- What it does: the operator pulls it to free a folding arm on a spraying drone. When released, it is also the inward stop of the lock pin.
- Pin: its last 3 mm is threaded M3. The knob is set on it with medium threadlocker.
- Guide: the pin comes out of a fixed steel barrel, 7 mm across, that stands 11 mm clear of its collar. The knob lands on the barrel's end.
- Spring: pulls it home with 5 N at rest and 14 N after 5.5 mm of travel.
- Two wet fingers, no tools. It must not snag sleeves or hoses.
- Fertiliser, dust, daily rinsing.
- Four per drone, 1,600 a year.

Fourteen newtons is a light pull, so the knob can be small if fingers get behind it. At 11 mm across it stands 2 mm proud of the 7 mm barrel all round, and the barrel's 11 mm of free length gives the fingertips room. A larger disc would suit gloves better but would stick out to catch on things.

It is 3 mm thick, the length of the pin's thread. That gives six turns of M3, ample for 14 N, and the pin's end finishes flush. The flat inner face lands squarely on the barrel. The outer edge has a 0.5 mm chamfer. The inner edge, which the fingers pull on, has a 0.3 mm chamfer, because a square one can cut wet skin. That leaves 1.7 mm of the 2 mm ledge flat for the fingertips.

Stainless 303 stands the fertiliser without a coating that would wear off. The knob is turned from bar, tapped through and parted off in one run.

CAD program (CadQuery, mm):

```python
"""Lock knob."""

import cadquery as cq

LEAD_IN = 0.5                    # chamfer on the knob's outer edge
GRIP_EDGE = 0.3                  # chamfer on its inner edge, which the fingers pull on
M3 = 3
KNOB_D, KNOB_LEN = 11, 3

result = (
    cq.Workplane("XY")
    .circle(KNOB_D / 2)
    .extrude(KNOB_LEN)
    .faces(">Z").edges().chamfer(LEAD_IN)
    .faces("<Z").edges().chamfer(GRIP_EDGE)
    .faces(">Z").workplane(origin=(0, 0, KNOB_LEN))
    .hole(M3)
)
```
